Both arm drives of a toy robot share one chest case, 100,000 a year. This front half meets the back in the plane of all gear shafts. Each side is alike; distances run outward from the middle and down from the shoulder axis. On that axis a hub has journals of 12 mm (70.6–73.4 out) and 8.5 mm (41–44.6), and a 30 mm gear (62.5–67); its cam, 9 mm in radius (44.6–47.6), presses the 9 mm blade of a home switch, 8 x 5 x 5 mm, which lies 31–39 out and 8.2 down. At 18.4 down, a shaft with a 20.7 mm gear (17.1–20.3) and a 9.9 mm pinion (61.5–67), which drives the 30 mm gear, turns on 5.4 mm spigots (20.3–24.6 and 67–72.8). At 30.9 down, a 2 mm pin (8–24) carries a 15.7 mm gear. An upright motor, 24.2 x 18.3 x 27 mm, stands 15 out and 10 forward, its top 41.1 down; the worm on its shaft, 6.2 mm across and 10 mm long, has its middle level with the pin. The back half has 2.4 mm dowels 42 out, 31 down; fixing screws arrive through it 52 out, 29 down. All screws are 2.6 mm tapping screws. A forced arm loads the 30 mm gear (pitch radius 14.4) with 0.49 N m.

With every gear shaft in the joint, each bearing is a half-round seat that opens straight from the mould. The gears are laid in and the front closes over them. ABS, injection moulded with 1.6 mm walls, follows the parts as a row of small rooms, with 0.8 mm radii in the corners of the larger ones.

A forced arm presses the halves apart with 0.49 N m / 14.4 mm = 34 N on its side. Screws therefore sit close to the output bearings, 26 mm below and 21 mm above the shoulder axis. With two on the centre line and the two fixing screws, that makes eight posts with pilot holes 8.2 mm deep.

One dowel enters a round hole and the other a slot, so shrinkage cannot make them bind. The journals get bores of 12.25 and 8.85 mm, and the spigots 5.65 mm. The motor lies almost wholly in this half, in a room 22.15 mm deep that fits closely round its flats and stops it turning.

The model, in build123d:

```python
"""Gearbox front. X runs across from the middle, Y up from the floor, with the shoulder axis at 269, and Z forward from the joint."""

import math
from build123d import *

CASE_WALL = 1.6
DRAFT = 0.7
SCREW_PILOT = 2.05
POST_D = 5.2
SEAT_FLOAT = 0.3  # the second dowel may stray so far each way along its slot
CORNER_R, SHUT_OFF = 0.8, 4  # inside corners between walls; the lean of faces on which steel shuts on steel
DOWEL_D = 2.4  # moulded on the back half
MODULE = 0.5
COARSE_MODULE = 0.8
PINION = 10
SHOULDER_WHEEL = 40
OUTPUT_WHEEL = 36
GEAR_FACE = 3
SHAFT_GEAR_FACE = 3.2
CLUSTER_LENGTH = 6.8
PIN_D = 2
BORE_FLOOR = 1.3
SPIGOT_BORE = 5.65
WORM_OFFSET = 10
MOTOR_260 = (24.2, 18.3, 27, 11.5)
SHOULDER_HEIGHT = 269
WORM_X = 15
OUTPUT_X = 62.5
OUTPUT_SCREWS = [(way * x, y) for x, y in ((75.5, 243), (69, 290)) for way in (1, -1)]  # the last stage's teeth press the halves apart, so a screw lies below and above its bearings
GEARBOX_SCREWS, GEARBOX_OWN_SCREWS, GEARBOX_DOWELS = [(52, 240), (-52, 240)], [(0, 240), (0, 212), *OUTPUT_SCREWS], [(42, 238), (-42, 238)]
GEARBOX_FLANGE = [(26.5, 198.6), (26.5, 228), (56, 233), (60, 242.5), (70.5, 243), (73.5, 240), (78.5, 240), (78.5, 244.5), (75, 250), (75, 262),
                  (72.5, 293), (66, 293), (59, 287.5), (57, 280.5), (42, 280.5), (41, 266), (28, 266), (24, 264.5)]


def both(points):
    """One side's points, followed by their mirror images in reverse."""
    return [*points, *((-x, y) for x, y in reversed(points) if x)]


def outline(points, corner=0.0, grow=0.0):
    """A face through the corners, its sides moved outward by grow. corner: their radius, or one for each; where the sides are short it is less."""
    spots, count = [Vector(p) for p in points], len(points)
    radii = corner if isinstance(corner, list) else [corner] * count
    if sum(spots[k - 1].cross(spots[k]).Z for k in range(count)) < 0:
        spots, radii = spots[::-1], radii[::-1]
    ways = [(spots[(k + 1) % count] - spots[k]).normalized() for k in range(count)]
    outward = [Vector(w.Y, -w.X) for w in ways]
    spots = [spots[k] + (outward[k - 1] + outward[k]) * (grow / (1 + ways[k - 1].dot(ways[k]))) for k in range(count)]
    sides = [(spots[(k + 1) % count] - spots[k]).length for k in range(count)]
    turns = [math.acos(max(-1, min(1, ways[k - 1].dot(ways[k])))) for k in range(count)]
    wanted = [r * math.tan(turn / 2) for r, turn in zip(radii, turns)]
    share = [min(1, 0.96 * sides[k] / (wanted[k] + wanted[(k + 1) % count] + 1e-9)) for k in range(count)]
    cuts = [wanted[k] * min(share[k - 1], share[k]) for k in range(count)]
    edges = []
    for k, spot in enumerate(spots):
        if cuts[k] > 1e-3:
            edges.append(Edge.make_tangent_arc(spot - ways[k - 1] * cuts[k], ways[k - 1], spot + ways[k] * cuts[k]))
        edges.append(Edge.make_line(spot + ways[k] * cuts[k], spots[(k + 1) % count] - ways[k] * cuts[(k + 1) % count]))
    return Face(Wire(edges))


def slab(face, z0, z1, taper=0.0):
    """The face, extruded from z0 to z1; it narrows on the way by taper degrees."""
    with BuildPart() as part:
        extrude(Pos(0, 0, z0) * face, amount=abs(z1 - z0), dir=(0, 0, math.copysign(1, z1 - z0)), taper=taper)
    return part.solid()


def block(x0, x1, y0, y1, z0, z1, draft=DRAFT):
    """A box of these sizes at z0 that widens toward z1 by the draft (narrows, if that is negative)."""
    high, more = abs(z1 - z0), abs(z1 - z0) * math.tan(math.radians(draft))
    (x0, x1), (y0, y1), way = sorted((x0, x1)), sorted((y0, y1)), math.copysign(1, z1 - z0)
    place = Plane((x0, y1 if way > 0 else y0, z0), (1, 0, 0), (0, -way, 0))
    return Solid.make_wedge(x1 - x0, high, y1 - y0, -more, -more, x1 - x0 + more, y1 - y0 + more, place)


def rod(d, start, end, d_end=None):
    """A cylinder, or a cone, from point to point."""
    run = Vector(end) - Vector(start)
    place = Plane(start, z_dir=run)
    return Solid.make_cone(d / 2, d_end / 2, run.length, place) if d_end and d_end != d else Solid.make_cylinder(d / 2, run.length, place)


def peg(x, y, d, z0, z1, draft=DRAFT):
    """A round boss or hole along Z, d across at z0, that widens toward z1 by the draft."""
    return rod(d, (x, y, z0), (x, y, z1), d + 2 * abs(z1 - z0) * math.tan(math.radians(draft)))


def edges_at(solid, z, on=True):
    """The edges that lie level at z; with on=False, all the others."""
    return [edge for edge in solid.edges() if on == all(abs((edge @ t).Z - z) < 1e-3 for t in (0, 0.5, 1))]


def rounded_at(solid, z, r):
    """The solid with its edges at z rounded; r may be 0."""
    return solid.fillet(r, edges_at(solid, z)) if r else solid


def coved(solid, z, side):
    """The solid with a cove round its foot, which runs out in a floor at z; it stands toward side."""
    low, high, z = solid.bounding_box().min, solid.bounding_box().max, z - side * 0.03
    stand = (solid + block(low.X - 2, high.X + 2, low.Y - 2, high.Y + 2, z, z - side * 0.4, 0)).solid()
    floor = max(stand.faces().filter_by(lambda face: abs(face.center().Z - z) < 1e-3), key=lambda face: face.area)
    return stand.fillet(CORNER_R, floor.inner_wires()[0].edges())


def pilots(places, top, bottom, d=SCREW_PILOT + 0.05):
    return [peg(x, y, d, top, bottom, -0.55) for x, y in places]


def dowel_holes(places):
    """A round hole, and a slot that points to it."""
    (x0, y0), (x1, y1) = places
    with BuildSketch() as slot, Locations((x1, y1)):
        SlotCenterToCenter(2 * SEAT_FLOAT, DOWEL_D + 0.03, rotation=math.degrees(math.atan2(y1 - y0, x1 - x0)))
    return [peg(x0, y0, DOWEL_D + 0.03, -1, CASE_WALL + 1, 0), slab(slot.face(), -1, CASE_WALL + 1)]


def case_cells(cells, side, wall):
    """The rooms of a gearbox on one side of its parting, each grown by wall: a "box" (x0, x1, y0, y1, above, below),
    a "drum" along X (x0, x1, y, r) or a "pot" along Z (x, y, r, above, below). Those of motors and gears have round corners; the small ones guide square parts and pins."""
    rooms, past = [], 0 if wall >= CASE_WALL else -side
    for kind, *size in cells:
        depth = size[3] if kind == "drum" else size[-2 if side > 0 else -1]
        floor = side * (depth + wall)
        if not depth:
            continue
        if kind == "box":
            room = block(size[0] - wall, size[1] + wall, size[2] - wall, size[3] + wall, floor, past)
        elif kind == "pot":
            room = peg(size[0], size[1], 2 * (size[2] + wall), floor, past, DRAFT if size[2] + wall > 2 else 0)
        else:
            x0, x1, y, r = size
            barrel = Solid.make_cylinder(r + wall, x1 - x0 + 10, Plane((x0 - 5, y, 0), (0, 0, -side), (1, 0, 0)))
            room = barrel & block(x0 - wall, x1 + wall, y - r - 3, y + r + 3, floor + side * 0.5, past)
        large = size[2] > 3 if kind == "pot" else depth > 5
        rooms.append(room if not large else rounded_at(room, floor, CORNER_R + wall) if kind == "pot" else room.fillet(CORNER_R + wall, edges_at(room, past, False)))
    return rooms


def case_half(cells, flange, side):
    with BuildPart() as case:
        add(block(-300, 300, -300, 300, 0, side * CASE_WALL, 0))
        for skin in case_cells(cells, side, CASE_WALL):
            add(coved(skin, side * CASE_WALL, side))
        add(slab(flange, -side, side * 40), mode=Mode.INTERSECT)
        for room in case_cells(cells, side, 0):
            add(room, mode=Mode.SUBTRACT)
    return case.part


SHAFT_HEIGHT = SHOULDER_HEIGHT - COARSE_MODULE * (PINION + OUTPUT_WHEEL) / 2
WORM_HEIGHT = SHAFT_HEIGHT - MODULE * (PINION + SHOULDER_WHEEL) / 2
MOTOR_FACE = WORM_HEIGHT - 10.2
CLUSTER_X, COLLAR_X, HOME_SWITCH = WORM_X - GEAR_FACE / 2, 41, (39, SHOULDER_HEIGHT - 8.2)
SHOULDER_GEAR_X = CLUSTER_X + CLUSTER_LENGTH - SHAFT_GEAR_FACE
SHAFT_SPAN = (SHOULDER_GEAR_X + BORE_FLOOR, 71.5)
SHOULDER_SIDE = [("box", WORM_X - 9.2, WORM_X + 9.2, MOTOR_FACE - MOTOR_260[2] - 0.15, MOTOR_FACE + 0.15, WORM_OFFSET + 12.15, 12.15 - WORM_OFFSET),
                 ("box", WORM_X - 3.6, WORM_X + 3.6, MOTOR_FACE + 2, WORM_HEIGHT + 5.8, WORM_OFFSET + 3.6, 0),
                 ("box", CLUSTER_X - 0.35, CLUSTER_X + CLUSTER_LENGTH + 0.2, MOTOR_FACE + 1.9, SHAFT_HEIGHT + 10.9, 11, 11),
                 ("drum", 7.8, 24.2, WORM_HEIGHT, PIN_D / 2 + 0.03),
                 ("drum", CLUSTER_X + CLUSTER_LENGTH, SHAFT_SPAN[1] + BORE_FLOOR + 0.3, SHAFT_HEIGHT, SPIGOT_BORE / 2),
                 ("drum", OUTPUT_X - 1.2, 70.9, SHAFT_HEIGHT, 5.6), ("drum", OUTPUT_X - 1.6, 70.9, SHOULDER_HEIGHT, 15.6), ("drum", 44.3, OUTPUT_X, SHOULDER_HEIGHT, 9.4),
                 ("box", HOME_SWITCH[0] - 8.1, HOME_SWITCH[0] + 0.1, HOME_SWITCH[1] - 2.55, HOME_SWITCH[1] + 2.55, 2.55, 2.55),
                 ("box", HOME_SWITCH[0] + 1.8, HOME_SWITCH[0] + 10, HOME_SWITCH[1] - 2.55, HOME_SWITCH[1] + 2.55, 2.55, 2.55)]
SHOULDER_CELLS = [*SHOULDER_SIDE, *((kind, -x1, -x0, *rest) for kind, x0, x1, *rest in SHOULDER_SIDE)]


def shoulder_case_notches(side):
    h, (x, y), rear = SHOULDER_HEIGHT, HOME_SWITCH, MOTOR_FACE - MOTOR_260[2]
    leaning = block(COLLAR_X - 0.7, 76, h - 10, h + 10, side * 7, -side * 7, SHUT_OFF)
    notches = [rod(12.25, (70, h, 0), (78, h, 0)) & leaning, rod(8.85, (COLLAR_X - 3, h, 0), (45, h, 0)) & leaning, block(x - 1, 45, y - 1.1, y + 1.1, side * 2, -side), block(x - 16, x - 7, y - 1.3, y + 1.3, side * 2.2, -side)]
    if side > 0:
        notches += [block(WORM_X - 3.3, WORM_X + 3.3, MOTOR_FACE - 1, MOTOR_FACE + 3, WORM_OFFSET + 3.3, -1), block(WORM_X - 2.7, WORM_X + 2.7, rear - 2.5, rear + 1, WORM_OFFSET + 9.6, -1, SHUT_OFF)]
    return [*notches, *(n.mirror(Plane.YZ) for n in notches)]


screws = [*GEARBOX_SCREWS, *GEARBOX_OWN_SCREWS]
with BuildPart() as case:
    add(case_half(SHOULDER_CELLS, outline(both(GEARBOX_FLANGE), 1), 1))
    add([peg(x, y, POST_D, 9.5, 1) for x, y in screws])
    add([*shoulder_case_notches(1), *dowel_holes(GEARBOX_DOWELS), *pilots(screws, 0, 8.2)], mode=Mode.SUBTRACT)

result = case.part
```
